A welded box beam carries the two stations of a welding positioner. It rests on a round hub in its middle. This part is the upright wall along its centre line. x runs from the middle, z from the top of the bottom plate.

- The beam is 2,510 mm long and 215 high. The part stands on the bottom plate.
- Two bent side shells meet it at the top, one from each side, and are welded to it over the full length. Cross ribs are welded to it at x ±190 and ±682.
- The hub backs the bottom plate out to x ±262.
- Each end carries 7.5 kN downwards at x ±1,180.
- Cables rise through the hub and fan out to both sides: keep a space 200 wide and 100 high free in the middle.
- An M8 earth screw goes in at x 990, z 100.
- 60 a year.

The beam fixes length and height, 2,510 × 215. What is left to choose is thickness, the cable opening and how the earth screw holds.

I cut the web by laser from 8 mm S235, which welds readily to shells and ribs. Even if it carried a whole end load alone, bending at the hub's edge would be 7,500 × 918 / (8 × 215² / 6) = 112 MPa, half the yield. Strength thus doesn't settle the thickness: 8 mm gives both shells an edge to weld to and gives the M8 screw enough thread without a nut.

The opening is an arch from the lower edge, 240 wide and 120 high, 20 mm more than the cables need each way. It leaves 95 mm of web above it. It ends at x ±120, well inside the hub, which backs the beam there. Its upper corners have a 40 mm radius, so no crack starts at them.

CAD program (FreeCAD, mm):

```python
"""Centre web, drawn flat: y here is the brief's z, and the thickness lies half to each side of the centre line."""

import FreeCAD as App
import Part
from FreeCAD import Vector

BEAM_X = 1180
BEAM_W = 150
CROSS_L = 2 * BEAM_X + BEAM_W
CROSS_H = 215
WEB_T, WEB_ARCH = 8, (240, 120, 40)
WEB_EARTH_AT = (990, 100)

width, height, radius = WEB_ARCH
web = Part.makeBox(CROSS_L, CROSS_H, WEB_T, Vector(-CROSS_L / 2, 0, -WEB_T / 2))

arch = Part.makeBox(width, 2 * height, WEB_T, Vector(-width / 2, -height, -WEB_T / 2))
corners = [e for e in arch.Edges if abs(e.BoundBox.ZLength - WEB_T) < 0.01]
arch = arch.makeFillet(radius, corners)
web = web.cut(arch)

earth = Part.makeCylinder(8 / 2, WEB_T, Vector(*WEB_EARTH_AT, -WEB_T / 2))  # M8
web = web.cut(earth)

result = web
Part.show(result)
```
